- Carrier of a wafer flipper's turning head, 2.2 kg with its spindle; it must balance. Sixty a year.
- Datum: roll axis on the front face; x right, y up, in mm.
- Rear: spindle with 24 mm spigot, 2 long; four M4 on a 38 circle at 45°; 3 mm dowel at (0, -19).
- Front: rail 9 wide, 135 long, along x; M3 every 20 from centre.
- Rear gearmotor at (-16, -42): 20 across, 56 g, 7 mm boss, M2.5 at ±7.5 in x. Its 10 mm shaft drives a cam 2.2 to 7.2 ahead of the front.
- Pinion pin, 5 mm, at (0, 38); 4 mm stop pins at (±62.5, -16).
- Front sensors: M2.5 at (±44, 13.5), (±56, 13.5); leads go rearward near x = ±31.
- Rear board, 11 g with spacers and screws: M3 at (47, ±27). Clip: M4 at (8, -41).
- Earth passes from board spacers to M3 at (14, -52).
- Drum: 145 bore, radial M3 at 0, 155, 180, 335°.
- Also turning: cam, 20 g, on the motor's shaft; two racks, 18 g each, at y = 48 and 28; pinion with pin, 8 g at 38; stop lug, 13 g at 40; drive pulley, with 26 g drilled out at -22. The roll drive gives 1.3 N m.

Rail, pinion pin and stops must agree with each other, so one plate carries them all and they are cut in one set-up. It is 6061, milled to 9 thick and 144.9 across, an easy fit in the drum.

The rail lies in a groove 9.06 wide and 1 deep, which keeps it straight. The spindle's spigot enters a 24 mm bore from behind, and a reamed hole takes its dowel.

The gearmotor's shaft would stand out only 1 mm through the full thickness. I sink the motor into a 20.2 pocket and leave a 2.5 web, so 7.5 of shaft reaches the cam.

The motor puts 56 g × 16 mm = 900 g mm on the left. Two round windows there, 28 and 20 across, take out 15 g at 46 and 7.6 g at 42, about 1,010 g mm, which nearly cancels it sideways.

Downward, motor and cam put 76 g × 42 mm = 3,190 g mm. The motor's pocket and the windows take off about 410, and racks, pinion, stop lug and drilled pulley counter about 2,760, so that is nearly cancelled too. The board leaves about 500 g mm on the right: 0.005 N m, little beside the roll drive's 1.3.

Two slots, 12 by 7, let the sensor leads go straight to the back. The earth contacts stay free of anodising.

CAD program (CadQuery, mm):

```python
"""Rotor plate."""

import math
import cadquery as cq

STROKE = 10                 # each jaw
PITCH = {2: 0.4, 2.5: 0.45, 3: 0.5, 4: 0.7, 5: 0.8, 6: 1}
CLEAR = {2: 2.4, 2.5: 2.9, 3: 3.4, 4: 4.5, 5: 5.5}
COUNTERBORE = {3: (6, 3), 4: (8, 4.5), 5: (10, 5.5)}
LEAD_IN, DOWEL_PRESS = 0.5, 0.02        # the hole that keeps a dowel is reamed so much under size
SPINDLE_PCD = 38
PILOT_D = 24
PILOT_L = 2
SPINDLE_DOWEL = (0, -19)
DRUM_D = 150
DRUM_WALL = 2.5
DRUM_BORE, DRUM_SCREWS = DRUM_D - 2 * DRUM_WALL, (155, 335)
ROTOR_T = 9
ROTOR_WINDOWS = [(-46, -30, 28), (-42, 36, 20)]                 # x, y, diameter; they balance the head
RAIL_W = 9
RAIL_SEAT = 1
RAIL_HOLES = [(x, 0) for x in range(-60, 61, 20)]
SLIDER_L = 50
OPEN_END = STROKE + 0.5         # the stop dowels stand beyond the cam's lift
OPEN_STOPS = [(s * (SLIDER_L + OPEN_END + 2), -16) for s in (1, -1)]
MODULE = 0.5
PINION_TEETH = 24
PINION_UP = 38
PINION_R = MODULE * PINION_TEETH / 2
PIN_HOLE = 5
RACK_SCREWS = (20, 29)
RACK_SCREW_OFF = 4
NEAR_RACK = PINION_UP - PINION_R - RACK_SCREW_OFF
GEARMOTOR_D = 20
GEARMOTOR_WEB = 2.5
GEARMOTOR_SCREWS = (-7.5, 7.5)
CAM_TOP = 18
ROLLER = (28, 42)
ROLLER_D = 8
CAM_CENTRE = (CAM_TOP + ROLLER_D / 2 - STROKE - ROLLER[0], -ROLLER[1])
POST = (45, 18.5)
SENSOR_X = POST[0] + STROKE / 2
SENSOR_EYE = 2
SENSOR_HOLES = [(-6, -3), (6, -3)]
LEAD_WINDOW_X, LEAD_WINDOW, HEAD_CLIP = 31, (12, 7), (8, -41)
STRAP_ENDS = [(RACK_SCREWS[0], -NEAR_RACK), (14, -52)]
HEAD_BOARD_X = 47
HEAD_BOARD_HOLES = [(0, -27), (0, 27)]


def ring_of(diameter, angles):
    return [(diameter / 2 * math.cos(math.radians(a)), diameter / 2 * math.sin(math.radians(a))) for a in angles]


def shifted(points, dx=0, dy=0):
    return [(x + dx, y + dy) for x, y in points]


def reamed(body, points, d):
    """Reams through holes with a 0.3 mm chamfer at the workplane."""
    return body.pushPoints(points).cskHole(d, d + 0.6, 90)


def tapped(body, points, outward, size, depth):
    """Cuts blind tapped holes, with their core drill's point; outward points out of the metal."""
    core = size - PITCH[size]
    core_depth = depth + 2 * PITCH[size]
    tool = (
        cq.Workplane("XZ")
        .polyline([
            (0, 0), (size / 2, 0), (size / 2, -depth), (core / 2, -depth),
            (core / 2, -core_depth), (0, -core_depth - 0.3 * core),
        ])
        .close()
        .revolve(360, (0, 0, 0), (0, 1, 0))
        .val()
    )
    for point in points:
        body = body.cut(tool.moved(cq.Plane(origin=point, normal=outward).location))
    return body


SPINDLE_SCREWS = ring_of(SPINDLE_PCD, range(45, 360, 90))
SENSOR_PLACES = [(s * SENSOR_X, POST[1] - SENSOR_EYE) for s in (1, -1)]
SENSOR_SCREWS = [p for at in SENSOR_PLACES for p in shifted(SENSOR_HOLES, *at)]

# disc, with the spindle pilot and the gearmotor's bore from below
plate = (
    cq.Workplane("XY")
    .circle(DRUM_BORE / 2 - 0.05)
    .extrude(-ROTOR_T)
    .copyWorkplane(cq.Workplane("XY", origin=(0, 0, -ROTOR_T)))
    .circle(PILOT_D / 2)
    .cutBlind(PILOT_L + 0.5)
    .pushPoints([CAM_CENTRE])
    .circle((GEARMOTOR_D + 0.2) / 2)
    .cutBlind(ROTOR_T - GEARMOTOR_WEB)
    .faces("<Z")
    .edges()
    .filter(lambda e: e.radius() < DRUM_BORE / 4)
    .chamfer(LEAD_IN)
)

# rail seat
plate = (
    plate.copyWorkplane(cq.Workplane("XY"))
    .rect(DRUM_D, RAIL_W + 0.06)
    .cutBlind(-RAIL_SEAT)
)

for x, y, d in ROTOR_WINDOWS:
    plate = plate.pushPoints([(x, y)]).hole(d)

# beside each jaw sensor, for its lead and plug
plate = (
    plate.pushPoints([(s * LEAD_WINDOW_X, POST[1]) for s in (1, -1)])
    .slot2D(*LEAD_WINDOW)
    .cutThruAll()
)

# through holes
plate = reamed(plate, [CAM_CENTRE], 7)
plate = plate.pushPoints(shifted([(x, 0) for x in GEARMOTOR_SCREWS], *CAM_CENTRE)).hole(CLEAR[2.5])
plate = reamed(plate, [(0, PINION_UP)], PIN_HOLE)
plate = plate.pushPoints(SPINDLE_SCREWS).cboreHole(CLEAR[4], *COUNTERBORE[4])
plate = reamed(plate, [SPINDLE_DOWEL], 3)
plate = reamed(plate, OPEN_STOPS, 4 - DOWEL_PRESS)
plate = plate.pushPoints(RAIL_HOLES + STRAP_ENDS[1:]).hole(3)
plate = plate.pushPoints([HEAD_CLIP]).hole(4)

# blind tapped holes
plate = tapped(plate, [(x, y, 0) for x, y in SENSOR_SCREWS], (0, 0, 1), 2.5, 6)
plate = tapped(plate, [(x, y, -ROTOR_T) for x, y in shifted(HEAD_BOARD_HOLES, HEAD_BOARD_X)], (0, 0, -1), 3, 6)
for angles, depth in ((DRUM_SCREWS, 7), ((0, 180), 6)):
    for x, y in ring_of(DRUM_BORE - 0.1, angles):
        plate = tapped(plate, [(x, y, -ROTOR_T / 2)], (x, y, 0), 3, depth)

result = plate
```
